- The moving plug of a coil valve: it holds the sealing disc, and its lower edge sets the height of the outlet window. Heights are from the seat's flange.
- Body: 21 mm bore; window from 0 to 8.
- Seat: 17 mm flange, with a 13.7 mm crest 0.3 mm high. The edge travels from 4 to 0 and stops on the flange.
- Presetting insert: a half-tube skirt, 19 mm inside, fills half the bore's wall and turns through 125°; the plug turns with it. Its roof at 8 stops the open plug. An 8 mm recess goes 2.4 mm further up.
- Stem: 3.24 mm knurled foot, 3.4 mm long, below a 3.7 mm shoulder.
- Disc: EPDM, 15 mm, 2.5 mm thick; its upper 1.3 mm is 16.4 mm wide. The stem holds its middle.
- Push 160 N down. When open, spring and pressure pull the stem up with 41 N.
- Hot water and glycol, 400 kPa across the plug.
- 50,000 per year.

This plug has to throttle as well as shut, so it is a piston. Its 20.9 mm rim runs in the 21 mm bore and uncovers the window over the full 4 mm. Round the half where the skirt lies, the rim is stepped back to 18.9 mm, which clears the skirt's 19 mm bore and makes both turn together.

The disc sits in a 15 mm cup, 2.5 mm deep, and its wider edge snaps into a 16.4 mm groove behind a lip. Water trapped behind the disc could push it out when the pressure outside falls, so a 1 mm vent goes through the roof.

That roof is 1.5 mm thick, too short to hold a pressed stem square. A 7 mm hub adds 2.2 mm of bore and enters the insert's recess when the valve is open. Shut, the rim meets the seat's flange on 50 mm², so 160 N gives at most 3.2 MPa.

It is turned from C360 bar; the step is milled.

CAD program (FreeCAD, mm):

```python
"""Plug carrier. A piston whose edge sweeps the outlet window, so the whole stroke works at each preset. Half of it is stepped back for the skirt; a vent keeps the disc in its cup. Z = 0 is the cup's roof, 6.5 mm above the seat's flange when open and 2.5 mm when shut."""

import math

import FreeCAD as App
import Part
from FreeCAD import Vector

PLAY = 0.1
CAGE_D = 21
DISC_D, DISC_T, DISC_RIM = 15, 2.5, (16.4, 1.3)  # its rim snaps behind the carrier's lip
CARRIER_T, CARRIER_HUB, CARRIER_VENT, CARRIER_STEP = 1.5, (7, 2.2), (1, 5), 91  # vent: diameter and radius; step: degrees from +X
SPIGOT_D = 3.2
SKIRT_BORE = 19


def polar(radius, angle):
    """A point in the XY plane, its angle in degrees from +X."""
    a = math.radians(angle)
    return Vector(radius * math.cos(a), radius * math.sin(a), 0)


def slot_arc(radius, angle, width):
    """A round-ended slot along an arc, from angle through 180 degrees to -angle."""
    inner, outer = radius - width / 2, radius + width / 2
    start_tip = polar(radius, angle) + polar(width / 2, angle - 90)
    end_tip = polar(radius, -angle) + polar(width / 2, 90 - angle)
    arcs = [
        Part.Arc(polar(outer, angle), polar(outer, 180), polar(outer, -angle)),
        Part.Arc(polar(outer, -angle), end_tip, polar(inner, -angle)),
        Part.Arc(polar(inner, -angle), polar(inner, 180), polar(inner, angle)),
        Part.Arc(polar(inner, angle), start_tip, polar(outer, angle)),
    ]
    return Part.Face(Part.Wire([arc.toShape() for arc in arcs]))


CARRIER_D, CARRIER_H, STEP_W = CAGE_D - PLAY, CARRIER_T + CARRIER_HUB[1], CAGE_D - SKIRT_BORE
BOTTOM = Vector(0, 0, -DISC_T)

# Piston and hub
carrier = Part.makeCylinder(CARRIER_D / 2, DISC_T + CARRIER_T, BOTTOM)
hub = Part.makeCylinder(CARRIER_HUB[0] / 2, CARRIER_HUB[1], Vector(0, 0, CARRIER_T))
carrier = carrier.fuse(hub).removeSplitter()

# Cup for the disc, with a groove for its rim
cup = Part.makeCylinder(DISC_D / 2, DISC_T, BOTTOM)
groove = Part.makeCylinder(DISC_RIM[0] / 2, DISC_RIM[1], Vector(0, 0, -DISC_RIM[1]))
carrier = carrier.cut(cup.fuse(groove).removeSplitter())

# Spigot hole
carrier = carrier.cut(Part.makeCylinder(SPIGOT_D / 2, DISC_T + CARRIER_H, BOTTOM))

# Step for the skirt
step = slot_arc(CARRIER_D / 2, CARRIER_STEP, STEP_W)
step.translate(BOTTOM)
carrier = carrier.cut(step.extrude(Vector(0, 0, 2 * DISC_T)))

# Vent
vent = Part.makeCylinder(CARRIER_VENT[0] / 2, DISC_T + CARRIER_H, BOTTOM + Vector(CARRIER_VENT[1], 0, 0))
carrier = carrier.cut(vent)

result = carrier.removeSplitter()
Part.show(result)
```
